In a linear micro servo, this part turns the rotation of a lead screw into the stroke of a push rod. Datum: the board's top face under the part's middle; x along the screw.

Requirements:
- Screw M1 × 0.25, axis 3 mm up, entering from −x. The part must not turn with it.
- Housing: side walls 3.0 mm apart at the board, closing 1° each; roof 3.9 to 4.5 mm up, with a slot 15 × 1.15 mm. Travel 10.8 mm between the slot's ends.
- Push rods with bent ends of 0.4, 0.5 or 0.6 mm, pulling with 3.2 N along x at stall on 3.7 V, 5.6 mm up.
- Carries a 0.06 mm sheet contact against its underside, 0.75 mm up. The contact has a 0.6 mm hole at x −1.55 and a slot 1.9 × 0.6 mm at x 0.3.
- Two sensor tracks on the board, 0.7 mm apart, must survive a finger pressing the part down.
- 100,000 a year.

The travel fixes the length: 15 − 10.8 = 4.2 mm. Acetal slides well on steel, so the part is its own nut, injection moulded and then tapped M1 over that full length. A countersink on the −x end guides the screw in.

A 0.95 mm tab stands in the slot with 0.1 mm at each side. Below, a foot 2.75 mm wide runs between the walls. Together they stop rotation. The nut is 2 mm wide, which leaves 0.5 mm beside the thread.

The tab has holes of 0.7, 0.6 and 0.5 mm, each 0.1 mm over its rod. They stand 1.15 mm apart, which leaves at least 0.5 mm between them.

A 0.5 mm stud passes through the contact and is heat-staked to a 1 mm head. A keel of 1.8 × 0.5 mm fills the contact's slot and keeps it straight. The keel ends 0.12 mm above the board, so a pressed slider lands between the tracks.

The part in CadQuery (millimetres):

```python
"""Slider. Its origin lies on the board's top face, under the middle of the nut."""

import cadquery as cq

AXIS_H = 3
EDGE_BREAK = 0.05
SLIDER_L, TAB_T, TAB_H, TAB_R, TAB_EDGE_R = 4.2, 0.95, 6.6, 0.9, 0.25
NUT_W, NUT_H, NUT_R = 2, 3.75, 0.5
FOOT_W, FOOT_H0, FOOT_H1, FOOT_R = 2.75, 0.75, 1.9, 0.2
LINK_HOLES, LINK_PITCH, LINK_H = (0.7, 0.6, 0.5), 1.15, 5.6
STUD_X, STUD_D = -1.55, 0.5
STUD_HEAD_D, STUD_HEAD_T = 2 * STUD_D, STUD_D / 2
KEEL_X, KEEL_L, KEEL_W = 0.3, 1.8, 0.5
KEEL_GAP = 0.12  # over the board: under a finger on the tab the keel lands between the strips, with the screw bent to 350 MPa at mid-stroke
NUT_MOUTH = 0.15  # countersink on the side that the screw enters
WIPER_T = 0.06
THREAD_D = 1
ABOVE = (True, True, False)

# tab
tab = (
    cq.Workplane("XY", origin=(0, 0, AXIS_H))
    .box(SLIDER_L, TAB_T, TAB_H - AXIS_H, centered=ABOVE)
    .edges("|Y and >Z")
    .fillet(TAB_R)
    .faces("<Y or >Y")
    .edges("not <Z")
    .fillet(TAB_EDGE_R)
)

# nut and stepped foot
nut = (
    cq.Workplane("XY", origin=(0, 0, FOOT_H0))
    .box(SLIDER_L, NUT_W, NUT_H - FOOT_H0, centered=ABOVE)
    .edges("|X and >Z")
    .fillet(NUT_R)
)
foot = (
    cq.Workplane("XY", origin=(0, 0, FOOT_H0))
    .box(SLIDER_L, FOOT_W, FOOT_H1 - FOOT_H0, centered=ABOVE)
    .edges("|X and >Z")
    .fillet(FOOT_R)
)
slider = (
    nut.union(foot)
    .union(tab)
    .copyWorkplane(cq.Workplane("ZY", origin=(-SLIDER_L / 2, 0, AXIS_H)))
    .cskHole(THREAD_D, THREAD_D + 2 * NUT_MOUTH, 90)
)

# three link holes, for push rods of three sizes
for k, d in enumerate(LINK_HOLES):
    slider = slider.cut(
        cq.Workplane("XZ")
        .center((k - 1) * LINK_PITCH, LINK_H)
        .circle(d / 2)
        .extrude(TAB_T, both=True)
    )

# a stud that is heat-staked over the wiper, and a keel that keeps it straight
stud = (
    cq.Workplane("XY", origin=(STUD_X, 0, FOOT_H0 - WIPER_T - STUD_HEAD_T))
    .circle(STUD_HEAD_D / 2)
    .extrude(STUD_HEAD_T)
    .faces(">Z")
    .workplane()
    .circle(STUD_D / 2)
    .extrude(WIPER_T)
)
keel = (
    cq.Workplane("XY", origin=(KEEL_X, 0, KEEL_GAP))
    .slot2D(KEEL_L, KEEL_W)
    .extrude(FOOT_H0 - KEEL_GAP)
    .faces("<Z")
    .edges()
    .chamfer(EDGE_BREAK)
)

result = slider.union(stud).union(keel)
```
